Pens, tape and other stationery up to 1.5 kg lie on this panel, the bottom of a small drawer built 2,000 times a year. All four walls are 3 mm thick and have closed slots of 20.25 × 3.25 mm for it: taking the panel's centre as datum, the side walls' inner faces are 108 mm either side, with slots at 0 and 46.5 mm to front and rear, and the front and back walls' inner faces are 78.5 mm away, with slots centred 24.75 and 74.25 mm either side. A stop 3 mm thick hangs below on the centre line by a tab 14 mm long, centred 59.5 mm to the rear, and takes 50 N when the drawer is pulled fully open.

The 1.5 kg must reach the walls without relying on glue, so the panel rests on tabs in their closed slots: four each at front and back, three at each side, all 20 mm long. The side tabs end flush, which keeps the running faces clear. Those at front and back stand 0.5 mm proud.

Between the shoulders it measures 216 × 157 mm, and the shoulders set the size of the drawer. The slots suit 3 mm board; I use MDF, laser-cut, with no tooling to pay for.

The stop's tab gets a slot of 14.25 × 3.25 mm. When the drawer is pulled against its stop, the 50 N pushes the tab rearwards, and nearly 12 mm of board remains behind the slot to take it. The panel is painted with the drawer after gluing.

The model, in CadQuery:

```python
"""Drawer floor."""

import cadquery as cq

T = 3
PLAY = 0.25              # a slot is this much longer and wider than its tab
LIP = 3                  # a wall runs on this far past the panel that it holds
PROUD = 0.5              # tabs stand out of the case sides and the drawer's front and back
TAB = 20
CROSS_TABS, CROSS_PITCH = 4, 49.5    # rows of tabs across the width
SIDE_TABS, SIDE_PITCH = 3, 46.5      # rows of tabs from front to back
WIDTH = 230
DEPTH = 175
SILL = 12
INNER_W = WIDTH - 2 * T
INNER_D = DEPTH - LIP - T
SIDE_GAP = 1
STOP_L, STOP_TAB = 24, 14            # a stop under the floor meets the sill; raising the drawer's front lifts it over
STROKE = 120
DRAWER_W = INNER_W - 2 * SIDE_GAP
DRAWER_L = INNER_D                   # shut, its sides meet the back and are flush with the case
FLOOR_W = DRAWER_W - 2 * T
FLOOR_L = DRAWER_L - 2 * (LIP + T)
STOP_Y = SILL + STROKE + STOP_L / 2 - DRAWER_L / 2    # middle of the stop, behind the middle of the drawer

result = (
    cq.Workplane("XY")
    .rect(FLOOR_W, FLOOR_L)
    .extrude(T)
    # each strip runs right across the floor and ends in a tab on both sides
    .rarray(CROSS_PITCH, 1, CROSS_TABS, 1)
    .rect(TAB, FLOOR_L + 2 * (T + PROUD))
    .extrude(T)
    .rarray(1, SIDE_PITCH, 1, SIDE_TABS)
    .rect(FLOOR_W + 2 * T, TAB)
    .extrude(T)
    .pushPoints([(0, STOP_Y)])
    .rect(T + PLAY, STOP_TAB + PLAY)
    .cutThruAll()
)
```
